Between the cells of a battery module and its metal roof goes an insulating part that also keeps the cells down while resin is injected beneath them. Datum: module middle, z from its underside; mm.

- Roof underside at z 105.5; inside width 220.
- Cell tops at z 101. Eight groups of three cells, 27.3 apart, cells 8.7 apart.
- End walls at x ±268.5. A fixed upright tongue, 16 wide and 2 thick, stands at x ±260.
- Two temperature sensors, 14 long and 1.1 thick, lie on the cells at x 222, y -13.65 and x -222, y -95.55. Each has a 2 thick foam pad on top that must be squeezed by about a third.
- Sensor wires cross the stack beyond x ±222; a flat cable runs along y 40.5.
- Slides into the tube with the stack. Temperature swing about 50 K. Flame-retardant.

A thin, wide insulator with ribs suits injection moulding, and flame-retardant polypropylene is enough because the roof backs it up.

The sheet is 531 x 218 x 1.5 mm, with its upper edge bevelled 1 mm to lead it under the roof. Eight ribs, 1.2 mm thick, reach down to 0.2 mm above the cells, one over the outer cell of each group. They end at x ±222 so that the sensor wires can cross, and they miss the flat cable.

Polypropylene grows about 0.1 mm per metre and kelvin: 531 mm over 50 K is 2.7 mm. So the front slot fits its tongue with 0.2 mm play and locates the cover, while the rear slot has 3 mm each way.

A 0.5 mm boss over each sensor leaves 1.4 mm for the foam when the cover lies against the roof, a 30% squeeze.

CAD program (FreeCAD, mm):

```python
"""Top cover. x and y count from the module's middle, z from the underside of the sheet, which lies 103.9 above the module's underside."""

import FreeCAD as App
import Part
from FreeCAD import Vector
from math import copysign, radians, sqrt, tan

LENGTH, WIDTH, HEIGHT, CORNER = 590, 225, 108, 4
REACH = 21
SHELL_WALL, CUT_R = 2.5, 1
PLAY = 0.2
CASE_PLAY = 0.5
FACE = LENGTH / 2 - REACH
INNER_Y, ROOF = WIDTH / 2 - SHELL_WALL, HEIGHT - SHELL_WALL
PLATE_WALL = 4
SERIES = 8
PARALLEL = 3
CELL_H = 95
CELL_T = 8.6
TAPE_T = 0.1
CELL_PITCH = CELL_T + TAPE_T
SEAM_H = 1.5
FOAM_GAP = 1.3
RESIN_T = 2
CELL_FOOT = SHELL_WALL + RESIN_T
GROUP, STACK_TOP = PARALLEL * CELL_PITCH - TAPE_T + FOAM_GAP, CELL_FOOT + CELL_H + SEAM_H
GROUP_Y = [(g - (SERIES - 1) / 2) * GROUP for g in range(SERIES)]
BAR_T = 4
BAR_FACE = -9
BAR_BACK = BAR_FACE - BAR_T
DRAFT, SKIN, FRAME_WALL, WEB = 0.5, 1.5, 2, 1.2
TONGUE_W = 16
RAMP = 15
COVER_Z, COVER_PLAY, BEVEL = ROOF - SKIN - PLAY / 2, 3, 1
INSULATOR_X, FRAME_X = -PLATE_WALL - SKIN, BAR_BACK - FRAME_WALL
NTC_X = 222
NTC_L = 14
NTC_BOSS = 0.5
NTC_GROUPS = 3, 0  # the front thermistor reads the warm middle, the rear one the cool side
NTC_PLACES = [(end * NTC_X, GROUP_Y[g]) for end, g in zip((1, -1), NTC_GROUPS)]


def about(middle, size):
    return middle - size / 2, middle + size / 2


def outline(u, v, z, r=0, inset=0):
    """The rectangle u by v at height z, with corners of radius r, moved inward by the inset."""
    x0, x1 = u[0] + inset, u[1] - inset
    y0, y1 = v[0] + inset, v[1] - inset
    if not r:
        return Part.makePolygon([Vector(x0, y0, z), Vector(x1, y0, z), Vector(x1, y1, z), Vector(x0, y1, z),
                                 Vector(x0, y0, z)])
    r -= inset
    k = r * (1 - sqrt(0.5))
    curves = [
        Part.LineSegment(Vector(x0 + r, y0, z), Vector(x1 - r, y0, z)),
        Part.Arc(Vector(x1 - r, y0, z), Vector(x1 - k, y0 + k, z), Vector(x1, y0 + r, z)),
        Part.LineSegment(Vector(x1, y0 + r, z), Vector(x1, y1 - r, z)),
        Part.Arc(Vector(x1, y1 - r, z), Vector(x1 - k, y1 - k, z), Vector(x1 - r, y1, z)),
        Part.LineSegment(Vector(x1 - r, y1, z), Vector(x0 + r, y1, z)),
        Part.Arc(Vector(x0 + r, y1, z), Vector(x0 + k, y1 - k, z), Vector(x0, y1 - r, z)),
        Part.LineSegment(Vector(x0, y1 - r, z), Vector(x0, y0 + r, z)),
        Part.Arc(Vector(x0, y0 + r, z), Vector(x0 + k, y0 + k, z), Vector(x0 + r, y0, z)),
    ]
    return Part.Wire([c.toShape() for c in curves])


def block(along, u, v, r=0, draft=0):
    """The rectangle u by v, extruded from along[0] to along[1] and narrowing by the draft on its way."""
    length = along[1] - along[0]
    root = outline(u, v, along[0], r)
    if not draft:
        return Part.Face(root).extrude(Vector(0, 0, length))
    tip = outline(u, v, along[1], r, abs(length) * tan(radians(draft)))
    return Part.makeLoft([root, tip], True, True)


cover = block((0, SKIN), about(0, 2 * (FACE + INSULATOR_X - COVER_PLAY)), about(0, 2 * (INNER_Y - 2 * CASE_PLAY)), CORNER)
top_edges = [e for e in cover.Edges if e.CenterOfMass.z > SKIN - 0.01]
cover = cover.makeChamfer(BEVEL, top_edges)  # leads it in under the roof

slots = []
for end, play in ((1, PLAY), (-1, COVER_PLAY)):  # the front frame's tongue locates it; it grows with heat toward the rear
    slots.append(block((0, SKIN), about(end * (FACE + FRAME_X + FRAME_WALL / 2), FRAME_WALL + 2 * play),
                       about(0, TONGUE_W + 2 * PLAY)))
cover = cover.cut(slots)

added = []
for y in GROUP_Y:  # the ribs keep the cells down while the resin is injected; the thermistors' wires cross beyond their ends
    added.append(block((0, STACK_TOP + PLAY - COVER_Z), (-NTC_X, NTC_X), about(y + copysign(CELL_PITCH, y), WEB), 0, DRAFT))
for x, y in NTC_PLACES:
    added.append(block((0, -NTC_BOSS), about(x, NTC_L + 2 * COVER_PLAY), about(y, CELL_PITCH + COVER_PLAY), CUT_R, RAMP))
cover = cover.multiFuse(added).removeSplitter()

result = cover
Part.show(result)
```
